- Takes the drive from a clockwork's main wheel and turns the crankshaft that moves a toy's feet.
- Datum: the face of the collar on the 2.0 mm steel crankshaft; distances along it in mm.
- Crankshaft: smooth from 0 to 2.45; from there on, under the gear only, it has a straight knurl with crests up to 2.1 across. The gear goes on over the knurl.
- Main wheel: 32 teeth, module 0.5, 20° pressure angle, profile shift −0.35, from 0.1 to 2.0, axis 10.25 away.
- Case: wall at 5.2; 6.6 across inside, round the shaft.
- Twist to carry: 28 N mm, when a child forces the knob with the feet held.
- Must not slip on the shaft, and must not rub on the case.
- 100,000 a year.

With 32 teeth opposite and 10.25 mm between axes, this pinion has nine. A shift of +0.35 thickens their roots. The teeth are 2.45 mm long, so they cover the wheel's face with some to spare.

The difficulty is gripping the shaft. Under the tooth roots only about 0.7 mm of acetal is left, and a press fit there would strain the thinnest section. I open the bore to 2.1 mm under the teeth, so that it passes the knurl without gripping, and put the grip in a separate hub behind them. The hub is 4.4 mm across and 2.0 mm long, with a 1.98 mm bore and 1.2 mm of wall. At 28 N mm the shear at its bore is 28 / (π × 2² × 2 / 2) = 2.2 MPa.

The hub ends at 4.45, which is 0.75 mm short of the case. The gate's scar can therefore sit on that end without touching anything. Acetal suits such small teeth, which run greased.

The model, in FreeCAD:

```python
"""Crank gear. Z runs along the shaft, away from the collar; the collar's face, the brief's 0, lies at Z = 0.2."""

import FreeCAD as App
import Part
from FreeCAD import Vector
from math import acos, cos, degrees, pi, radians, sin, tan

WALL = 1.0
GRIP = 0.02
SLIP = 0.05  # the least step or gap
FLOAT = 0.15  # end float on each side of a wheel
BEARING_LEAD_IN = 0.15


def polar(radius, angle):
    return Vector(radius * cos(radians(angle)), radius * sin(radians(angle)), 0)


MODULE = 0.5
PRESSURE_ANGLE, SHIFT, ROOT_ROUND = 20, 0.35, 0.3
PINION_ADDENDUM, PINION_DEDENDUM = 0.95, 1.4
PINION_TEETH = 9
CRANKSHAFT_D = 2.0
CRANK_HUB_D = 4.4
CASE_HALF, SPRING_ROOM = 6.4, 4.3
CASE_FLOOR = CASE_HALF - WALL
PARTITION_FROM = SPRING_ROOM - CASE_FLOOR
PARTITION_TO = PARTITION_FROM + WALL
TRAIN_FROM, TRAIN_TO = PARTITION_TO + FLOAT, CASE_FLOOR - FLOAT
FIRST_PLANE = TRAIN_FROM + FLOAT
FACE_WIDTH = 1.0
PLANE_GAP = 0.45
THIRD_PLANE = TRAIN_TO - FLOAT - FACE_WIDTH
SECOND_PLANE = THIRD_PLANE - PLANE_GAP - FACE_WIDTH
GATE_SINK = 0.6
GATE_PLANE = TRAIN_TO - GATE_SINK


def gear_outline(teeth, shift, addendum, dedendum, backlash):
    """Involute teeth; the first one points along +X."""
    pitch_r, pressure = MODULE * teeth / 2, radians(PRESSURE_ANGLE)
    base_r, tip_r, root_r = pitch_r * cos(pressure), pitch_r + MODULE * (shift + addendum), pitch_r + MODULE * (shift - dedendum)
    thickness = MODULE * (pi / 2 + 2 * shift * tan(pressure)) - backlash

    def half_angle(r):
        roll = acos(min(base_r / r, 1))
        return degrees(thickness / (2 * pitch_r) + tan(pressure) - pressure - tan(roll) + roll)

    foot_r = root_r + ROOT_ROUND * MODULE
    flank_r = max(base_r, foot_r)
    radii = [flank_r + (tip_r - flank_r) * share for share in (0, 0.25, 0.6, 1)]
    edges = []
    for k in range(teeth):
        middle, step = k * 360 / teeth, 360 / teeth
        for side in (-1, 1):
            flank = [polar(r, middle + side * half_angle(r)) for r in radii]
            foot = polar(foot_r, middle + side * half_angle(foot_r))
            if foot_r < base_r - SLIP:
                edges.append(Part.LineSegment(foot, flank[0]).toShape())
            else:
                flank[0] = foot
            curve = Part.BSplineCurve()
            curve.interpolate(flank)
            edges.append(curve.toShape())
        edges.append(Part.Arc(polar(tip_r, middle - half_angle(tip_r)), polar(tip_r, middle), polar(tip_r, middle + half_angle(tip_r))).toShape())
        edges.append(Part.Arc(polar(foot_r, middle + half_angle(foot_r)), polar(root_r, middle + step / 2), polar(foot_r, middle + step - half_angle(foot_r))).toShape())
    return Part.Face(Part.Wire(Part.sortEdges(edges)[0]))


def pinion_outline():
    return gear_outline(PINION_TEETH, SHIFT, PINION_ADDENDUM, PINION_DEDENDUM, 0)


def bore(d, start, end, lead_in):
    """A bore that is entered at its start, over a lead-in."""
    mouth = Part.makeCone(d / 2 + 2 * lead_in / 3, d / 2, lead_in, Vector(0, 0, start))
    return mouth.fuse(Part.makeCylinder(d / 2, end - start - lead_in, Vector(0, 0, start + lead_in)))


gear = pinion_outline().translated(Vector(0, 0, FIRST_PLANE)).extrude(Vector(0, 0, SECOND_PLANE - FIRST_PLANE))
# Only the thick hub grips the knurl; under the teeth the bore clears it
hub = Part.makeCylinder(CRANK_HUB_D / 2, GATE_PLANE - SECOND_PLANE, Vector(0, 0, SECOND_PLANE))
gear = gear.fuse(hub).removeSplitter()
gear = gear.cut(bore(CRANKSHAFT_D + 2 * SLIP, FIRST_PLANE, SECOND_PLANE, BEARING_LEAD_IN))
gear = gear.cut(Part.makeCylinder((CRANKSHAFT_D - GRIP) / 2, TRAIN_TO, Vector(0, 0, FIRST_PLANE)))

result = gear.removeSplitter()
Part.show(result)
```
